Butane seeps up through this part to a lighter's gas valve. It is fixed in the lower end of a hollow screw that the user turns 35° either way; take that end face as datum. The screw's chamber is 4.0 mm across, widened to 4.4 mm at its mouth, and its nose is 5.3 mm outside. Above, a flat nitrile seal 2.2 mm across hangs 2.7 mm up, pressed down by 4.3 N, and must sink 0.15 mm onto the part to shut the gas. Below, a porous pad 4.2 mm across and 2 mm thick rests on an anvil 4.3 mm down and has to be crushed to 1 mm. Around the part is a 4.8 mm bore, which a 3.5 x 0.8 mm O-ring seals against fuel at up to 1.5 MPa. 100,000 are made a year.

The part is a stepped plug with a hole through it. The upper plug, 4.03 mm across and 2.4 mm long, is pressed into the screw's chamber. The nose below is 4.7 mm across, so it shoulders against the screw's end, and fuel pressure pushes it home instead of out. It is 3.3 mm long, which leaves the pad exactly 1 mm.

The O-ring's groove is 3.5 mm at its floor and 1.1 mm wide; the 4.8 mm bore squeezes the cord by 19 %.

The seal closes on a raised lip, 0.45 mm high and 0.9 mm across, round a 0.5 mm hole. So small a lip sinks in under a light spring, and even 1.5 MPa lifts the seal with only 1 N.

I turn it from free-cutting C360 brass. The hole is drilled from the lip's side and the lip faced afterwards, so no burr stays on it. It isn't tumbled, which would dent the lip.

CAD program (FreeCAD, mm):

```python
"""Valve seat."""

import FreeCAD as App
import Part
from FreeCAD import Vector

EDGE = 0.2
PRESS = 0.03
CHAMBER_D = 4
SEAT_HOLE, LIP_D, LIP_H, PLUG_L, VALVE_NOSE_D, VALVE_NOSE_L = 0.5, 0.9, 0.45, 2.4, 4.7, 3.3
RING = (3.5, 0.8)
RING_GROOVE = 1.1
RING_LAND = 0.7

lip = Part.makeCone(LIP_D / 2 + LIP_H, LIP_D / 2, LIP_H, Vector(0, 0, PLUG_L))

land = Part.makeCylinder(VALVE_NOSE_D / 2, RING_LAND, Vector(0, 0, -VALVE_NOSE_L))
groove = Part.makeCylinder(RING[0] / 2, RING_GROOVE, Vector(0, 0, RING_LAND - VALVE_NOSE_L))
nose = Part.makeCylinder(
    VALVE_NOSE_D / 2,
    VALVE_NOSE_L - RING_LAND - RING_GROOVE,
    Vector(0, 0, RING_LAND + RING_GROOVE - VALVE_NOSE_L),
)

plug = Part.makeCylinder((CHAMBER_D + PRESS) / 2, PLUG_L)
top_edges = [e for e in plug.Edges if e.BoundBox.ZMin > PLUG_L / 2]
plug = plug.makeChamfer(EDGE, top_edges)

hole = Part.makeCylinder(
    SEAT_HOLE / 2, VALVE_NOSE_L + PLUG_L + LIP_H + 2, Vector(0, 0, -VALVE_NOSE_L - 1)
)

seat = land.multiFuse([groove, nose, plug, lip]).cut(hole).removeSplitter()

result = seat
Part.show(result)
```
